This sheet is one layer of the steel core that carries a servo motor's magnets. Sixteen magnets are glued on in two rows of eight, each row 27 mm long; one row is turned 7.5° against the other to cancel cogging. Each magnet spans 40°, has a back of 11.32 mm radius from the axis, and is 1.5 mm thick at its edges. The magnets' pitch must be kept true while the glue sets. The core presses onto a 17.03 mm shaft seat with one straight keyway, 3.1 mm wide, its floor 7.5 mm from the axis. It passes on 3.82 N m at peak. A motor takes 108 sheets for its 54 mm core, which makes 3.24 million a year.

Two rows at different angles on one straight keyway would normally need two kinds of sheet. I set the poles 3.75° off the key instead. Turned over, the same sheet puts them 3.75° off the other way, and the rows differ by 7.5°. One progressive die makes both.

The sheet is 0.5 mm electrical steel with bonding varnish, 22.6 mm outside and 17 mm inside, which leaves 0.02 mm for glue under the magnets. Eight ribs, 0.75 mm wide and 0.8 mm high, stand between them. The 5° gap is 0.99 mm wide there, so a magnet has 0.24 mm of play and can be pushed against one rib to keep its pitch.

The key is 3 mm wide and 0.9 mm high, 0.1 mm clear of the keyway's floor. At peak torque it would see 3.82 / 0.008 = 478 N over the whole core, or 4.4 N a sheet, even without the press fit.

The part in CadQuery (millimetres):

```python
"""Rotor lamination. The poles stand half the skew off the key, so that sheets turned over give the second row."""

import cadquery as cq

SHEET_T = 0.5
POLES, SKEW = 8, 7.5
CORE_D, CORE_BORE = 22.6, 17
KEY_W = 3
KEY_H = 0.9
POLE_RIB_W, POLE_RIB_H = 0.75, 0.8

rib = (
    cq.Workplane("XY")
    .box(2 * POLE_RIB_H, POLE_RIB_W, SHEET_T, centered=(True, True, False))
    .edges("|Z")
    .fillet(0.25)
)
ribs = (
    cq.Workplane("XY")
    .polarArray(CORE_D / 2, SKEW / 2 + 180 / POLES, 360, POLES)
    .eachpoint(lambda loc: rib.val().moved(loc))
)

key = (
    cq.Workplane("XY")
    .box(KEY_W, 2 * KEY_H, SHEET_T, centered=(True, True, False))
    .edges("|Z")
    .fillet(0.25)
    .translate((0, CORE_BORE / 2, 0))
)

sheet = (
    cq.Workplane("XY")
    .circle(CORE_D / 2)
    .circle(CORE_BORE / 2)
    .extrude(SHEET_T)
    .union(ribs)
    .union(key)
)

result = sheet
```
